Under the wrist of a camera boom a 4 mm lead comes forward out of an 11 mm slot and turns up into a hollow spindle. It needs a cover against snagging and cleaning fluid. Datum is the spindle's axis at the wrist's flat underside. That underside is 32 mm wide, rounded in front at 16 mm about the axis, and runs back 29 mm, where it curves down into the body with the slot. The body's front slopes down and back: at the lead's height it lies 39 mm behind the axis. Two M3 threads face down, 20 mm behind the axis and 10 mm to either side. The lead runs 7 mm below the underside and may not be pinched. The camera's grip passes beneath, so nothing may hang more than 20 mm down. It bears no load; 400 a year.

Nothing loads this cover and only 400 a year are needed, so a mould would not pay. It is printed in PA12 powder and dyed, which also makes the undivided hollow with its changing width free.

Outside it follows the wrist's underside, 32 mm wide with a 16 mm round nose, and is 15 mm deep. The floor is 2 mm and the side walls 3 mm. The hollow is 13 mm deep. It starts 11 mm wide at the back, in line with the slot, and opens to 26 mm round the spindle, so the lead can bend upward without touching.

The back is cut to a slope. A cap that ended square, 28 mm behind the axis, would leave 11 mm of the lead bare to snags and cleaning fluid, since the body's front slopes away from it. So the walls, floor and hollow run on and follow that slope with a gap of 1 to 2 mm, which brings the floor to 43 mm behind the axis. The gap makes sure that the cap seats on the flat underside and not on the slope.

Where the hollow is narrow, solid nylon remains on both sides, and the two screws pass through it. Their 3.4 mm holes have recesses 6.2 mm wide and 3 mm deep, so the M3 heads lie flush and the grip has nothing to catch on.

The model, in CadQuery:

```python
"""Wrist cap. The spindle's axis stands at x = 58 and the wrist's underside lies at z = -19; x points forward."""

import cadquery as cq

CLEAR = {2.5: 2.9, 3: 3.4, 4: 4.5, 5: 5.5, 6: 6.6, 8: 9}
UPPER_LOW = -34
WRIST_OUT = 58
POST_D = 32
NOSE_LOW = -19
SIDES = (-1, 1)

WRIST_CAP_SCREWS = [(38, s * 10) for s in SIDES]
NOSE_END = WRIST_OUT + POST_D / 2

nose = POST_D / 2
cap = (
    cq.Workplane("XY", origin=(0, 0, UPPER_LOW))
    .moveTo(10, -nose)
    .lineTo(WRIST_OUT, -nose)
    .threePointArc((NOSE_END, 0), (WRIST_OUT, nose))
    .lineTo(10, nose)
    .close()
    .extrude(NOSE_LOW - UPPER_LOW)
)
pocket = (
    cq.Workplane("XY", origin=(0, 0, UPPER_LOW + 2))
    .moveTo(5, -5.5)
    .lineTo(44, -5.5)
    .lineTo(50, -13)
    .lineTo(NOSE_END - 3 - 13, -13)
    .threePointArc((NOSE_END - 3, 0), (NOSE_END - 3 - 13, 13))
    .lineTo(50, 13)
    .lineTo(44, 5.5)
    .lineTo(5, 5.5)
    .close()
    .extrude(NOSE_LOW - UPPER_LOW - 2)
)
# The back follows the slope of the wrist's front, 1 to 2 clear of it
back = (
    cq.Workplane("XZ")
    .polyline([(14, UPPER_LOW - 1), (23, NOSE_LOW - 4), (31, NOSE_LOW + 1), (5, NOSE_LOW + 1), (5, UPPER_LOW - 1)])
    .close()
    .extrude(nose + 1, both=True)
)
cap = (
    cap.cut(pocket)
    .cut(back)
    .faces("<Z")
    .workplane(origin=(0, 0, UPPER_LOW))
    .pushPoints(WRIST_CAP_SCREWS)
    .cboreHole(CLEAR[3], 6.2, 3)
)

result = cap
```
